A pillar drill's table is raised by rack and pinion. This worm drives the pinion's wheel, and is turned by a gear motor or a hand crank. Positions run along its axis from the point nearest the wheel's axis, positive toward the motor.

- Wheel: ductile iron, 40 teeth, module 2, right-handed, throated for a worm of 28 mm pitch diameter, 54 mm between axes. It must not drive the worm backwards.
- Two 7202 bearings (15 x 35 x 11 mm), at -39 to -28 and 45.9 to 56.9.
- Motor's hollow shaft: 14 mm bore with a 5 mm keyway, from 73.9 to 136.9.
- Crank hub: 12 mm bore, running free at 166 to 190. Pushed in by 8 mm, the slot in its inner face (4.8 wide, 4 deep) must catch the worm.
- Load: 8 N m at 280 rpm, 3.2 kN of thrust either way.
- Greased; 300 a year.

The wheel must not drive back, so I use a single start: module 2 on 28 mm gives a lead angle of 4.1 degrees, below the friction angle of greased steel on iron. The thread is 40 mm long, and the wheel's throat reaches into it over about 36 mm.

I turn it from C45 in one piece. Beside the thread the shaft drops to 20 mm, under the 23 mm root, so the threading tool runs out freely. These necks end in shoulders for the two bearings, which take the thrust in either direction.

Toward the motor the diameters only step down: 15, 14 and then 12 mm, so bearing, motor and crank slide on from one end. A 40 mm keyseat drives from the hollow shaft, and a circlip in a groove at 136.9 keeps that shaft in place. Even on the 11 mm left beside the keyseat, 8 N m makes only about 31 MPa of shear.

A 4 mm cross hole at 160 takes the pin that the crank's slot catches. An M6 thread in the end holds a washer that keeps the crank on.

The part in build123d (millimetres):

```python
"""Lift worm."""

from collections import namedtuple
from math import pi, radians, tan
from build123d import *

CUT = Mode.SUBTRACT
RIGHT = (1, 0, 0)
LEFT = (-1, 0, 0)
BACK = (0, 1, 0)
UP = (0, 0, 1)
DOWN = (0, 0, -1)
HERE = Location()
Screws = namedtuple("Screws", "kind d length grip places")  # each place: under the head, z toward the head


def at(x, y, z, way=UP):
    """A place whose z axis points that way; its x axis is the machine's x, or y if it points sideways."""
    return Location(Plane((x, y, z), x_dir=BACK if way[0] else RIGHT, z_dir=way))


def inch(fraction):
    """A stock size of bar or tool."""
    return round(fraction * INCH, 3)


def oblong(u0, u1, v0, v1, corner=0):
    """The corners of a rectangle, cut off at 45 degrees if corner is given."""
    if not corner:
        return [(u0, v0), (u1, v0), (u1, v1), (u0, v1)]
    return [(u0 + corner, v0), (u1 - corner, v0), (u1, v0 + corner), (u1, v1 - corner), (u1 - corner, v1), (u0 + corner, v1), (u0, v1 - corner), (u0, v0 + corner)]


def housing_for(bearing):
    """N7 for the cups of the taper rollers; H7 for the ball bearings, which are pressed on their shafts only and slide in their housings."""
    return BEARINGS[bearing][1] + (-RING_FIT if bearing in TAPER_ROLLERS else RING_PLAY)


RUN = 0.05
SEAT = 0.012
BACKLASH = 0.1
RING_FIT = 0.02
RING_PLAY = 0.012
INCH = 25.4
CROSS_PIN = 4
PITCH = {3: 0.5, 4: 0.7, 5: 0.8, 6: 1, 8: 1.25, 10: 1.5, 12: 1.75, 16: 2}
KEYS = {14: (5, 5, 3, 2.3), 20: (6, 6, 3.5, 2.8), 25: (8, 7, 4, 3.3), 28: (8, 7, 4, 3.3), 30: (8, 7, 4, 3.3)}  # DIN 6885: width, height, depth in shaft, in hub
KEYS |= {29: (4, 4, 2.5, 1.8), 35: (5, 5, 3, 2.3)}  # smaller ones in the hollow hubs of the sliding gears
CIRCLIPS = {10: (9.6, 1), 14: (13.4, 1), 29: (27.6, 1.5), 30: (28.6, 1.5), 35: (33, 1.5), 40: (37.5, 1.75)}  # DIN 471: groove, thickness
BEARINGS = {"6002": (15, 32, 9), "6004": (20, 42, 12), "6005": (25, 47, 12), "6006": (30, 55, 13), "6008": (40, 68, 15), "6009": (45, 75, 16),
            "6202": (15, 35, 11), "6205": (25, 52, 15), "7202": (15, 35, 11), "3203": (17, 40, 17.5), "32007": (35, 62, 18), "32010": (50, 80, 20)}
TAPER_ROLLERS = ("32007", "32010")
REACH = 450  # spindle axis to column axis
COLUMN_D = 180
TILT_Z = 602
SWUNG = 4
BRACKET = Pos(0, REACH, TILT_Z) * Rot(0, 0, SWUNG)
RACK_M = 2.5
WORM_M = 2
WORM_D = 28
RACK_T = inch(3 / 4)
RACK_BACK = COLUMN_D / 2 + 0.3
LIFT_TEETH = 14
PINION_SHIFT = 0.3
LIFT_WHEEL_TEETH = 40
LIFT_X, LIFT_Z = -(RACK_BACK + RACK_T + RACK_M * (LIFT_TEETH / 2 + PINION_SHIFT - 1)), -42
LIFT_BOX_X = -182
LIFT_WHEEL_Y = 72
LIFT_WORM_KEY = (14, 105, 40)
LIFT_WORM = at(LIFT_X, LIFT_WHEEL_Y, LIFT_Z + (WORM_M * LIFT_WHEEL_TEETH + WORM_D) / 2, LEFT)
LIFT_SEAT = LIFT_X - LIFT_BOX_X  # along the worm, from its middle to the gear motor
WORM_BORES = ((housing_for("7202"), -39), (26, -42))
CRANK_SEAT = 166
CRANK_HUB = 24
LIFT_WORM_HALF, LIFT_GEAR_H, LIFT_BEARING_Z = 20, 80, (WORM_BORES[0][1], LIFT_SEAT - BEARINGS["7202"][2])
DOG_BORE = 12
DOG_TRAVEL = 8
DOG_DEPTH = 4
CRANK = Pos(0, 0, CRANK_SEAT) * Rot(0, 0, 35)  # on the worm
CRANK_PIN = CRANK * at(0, 0, -6, RIGHT)
HEAD_Z = 1325
HEAD = Pos(0, 0, HEAD_Z)
RACK_FLAT = 42
QUILL_TEETH = 15
QUILL_SHIFT = 0.5
FEED_WHEEL_TEETH = 60
FEED_WORM_X = 114
CROSS_Y = RACK_FLAT + RACK_M * (QUILL_TEETH / 2 + QUILL_SHIFT - 1)
WORM_XY = (FEED_WORM_X, CROSS_Y - (WORM_M * FEED_WHEEL_TEETH + WORM_D) / 2)
WORM_END = -46


def listed(places):
    return [places] if isinstance(places, Location) else list(places)


def outline(points, r=0):
    """A polygon as a sketch; a third number rounds that corner, r all the others."""
    if sum(a[0] * b[1] - a[1] * b[0] for a, b in zip(points, [*points[1:], points[0]])) < 0:
        points = points[::-1]
    with BuildSketch() as sketch:
        Polygon(*[p[:2] for p in points], align=None)
        for p in points:
            if radius := p[2] if len(p) > 2 else r:
                fillet(sketch.vertices().sort_by_distance((*p[:2], 0))[0], radius)
    return sketch.sketch


def prism(section, z0, z1, places=HERE, mode=Mode.ADD, r=0):
    """Extrudes a sketch, or a list of corners, from z0 to z1 at each place."""
    section = outline(section, r) if isinstance(section, list) else section
    with BuildPart() as tool:
        extrude(Pos(0, 0, z0) * section, z1 - z0, dir=UP)
    add([p * s for p in listed(places) for s in tool.solids()], mode=mode)


def spun(points, places=HERE, mode=Mode.ADD):
    """Revolves a section of (radius, z) corners about the z axis of each place."""
    with BuildPart() as tool:
        revolve(Plane.XZ * outline(points), Axis.Z)
    add([p * tool.part for p in listed(places)], mode=mode)


def disc(d, z0, z1, places=HERE, mode=Mode.ADD):
    with Locations(*[p * Pos(0, 0, (z0 + z1) / 2) for p in listed(places)]):
        Cylinder(d / 2, abs(z1 - z0), mode=mode)


def bore(d, z0, z1, places=HERE):
    disc(d, z0, z1, places, CUT)


def ring(inner, outer, z0, z1, places=HERE, mode=Mode.ADD):
    spun(oblong(inner / 2, outer / 2, z0, z1), places, mode)


def turned(z0, steps, places=HERE, edge=0.5):
    """A stepped round from z0: each step is a diameter and the z at which it ends. Both ends are chamfered."""
    points, z = [], z0
    for d, end in steps:
        points += [(d / 2, z), (d / 2, end)]
        z = end
    first, last = points[0][0], points[-1][0]
    spun([(0, z0), (first - edge, z0), (first, z0 + edge), *points[1:-1], (last, z - edge), (last - edge, z), (0, z)], places)


def tapped(d, depth, places=HERE, start=0):
    """A blind thread at its major diameter, with the core hole three pitches deeper."""
    core, floor = (d - PITCH[d]) / 2, depth + 3 * PITCH[d]
    spun([(0, start), (d / 2, start), (d / 2, -depth), (core, -depth), (core, -floor), (0, -floor - 0.6 * core)], places, CUT)


def slot(length, width):
    with BuildSketch() as sketch:
        SlotOverall(length, width, rotation=90)
    return sketch.sketch


def key_place(d, z):
    """The floor of a keyseat on the +x side of a shaft."""
    return at(d / 2 - KEYS[d][2], 0, z, RIGHT)


def keyseat(d, z, length):
    prism(slot(length, KEYS[d][0]), 0, 10, key_place(d, z), CUT)


def rack_gap(m):
    """One tooth space of a rack: u from the pitch line toward the tips, v along the rack."""
    half, slope = (pi * m / 2 + BACKLASH) / 2, tan(radians(20))
    return [(u * m, side * (half + u * m * slope)) for u, side in ((-1.25, -1), (1.2, -1), (1.2, 1), (-1.25, 1))]


def worm_thread(turns, phase):
    """Cuts a right-handed single start; at z = 0 the groove lies at the angle phase."""
    lead = pi * WORM_M
    with BuildPart() as groove:
        with BuildLine() as path:
            Helix(lead, lead, WORM_D / 2)
        sweep(Plane.XZ * Pos(WORM_D / 2, 0) * outline(rack_gap(WORM_M)), path.line, is_frenet=True)
    for k in range(-turns, turns):
        add(Rot(0, 0, phase) * Pos(0, 0, k * lead) * groove.part, mode=CUT, clean=False)


def circlip_groove(d, z):
    """For a circlip that lies from z upward."""
    ring(CIRCLIPS[d][0], d + 1, z - 0.05, z + CIRCLIPS[d][1] + 0.05, mode=CUT)


WORM_ENDS = [BRACKET * LIFT_WORM * Pos(0, 0, CRANK_SEAT + CRANK_HUB), HEAD * at(*WORM_XY, WORM_END, DOWN)]
END_SCREWS = Screws("ISO4762", 6, 10, 1.6, [p * Pos(0, 0, 1.6) for p in WORM_ENDS])

end, (rear, front), (seat, _, width) = CRANK_SEAT + CRANK_HUB, LIFT_BEARING_Z, BEARINGS["7202"]
with BuildPart() as part:
    turned(rear, [(seat + SEAT, rear + width), (seat + 5, -LIFT_WORM_HALF), (WORM_D + 2 * WORM_M, LIFT_WORM_HALF), (seat + 5, front), (seat + SEAT, LIFT_SEAT),
                  (seat - RUN, LIFT_SEAT + 17), (LIFT_WORM_KEY[0], CRANK_SEAT - DOG_TRAVEL - DOG_DEPTH), (DOG_BORE - RUN, end)])
    worm_thread(4, 90)
    keyseat(*LIFT_WORM_KEY)
    circlip_groove(LIFT_WORM_KEY[0], LIFT_SEAT + LIFT_GEAR_H)
    bore(CROSS_PIN, -10, 10, CRANK_PIN)
    tapped(END_SCREWS.d, 12, Pos(0, 0, end))

result = part.part
```
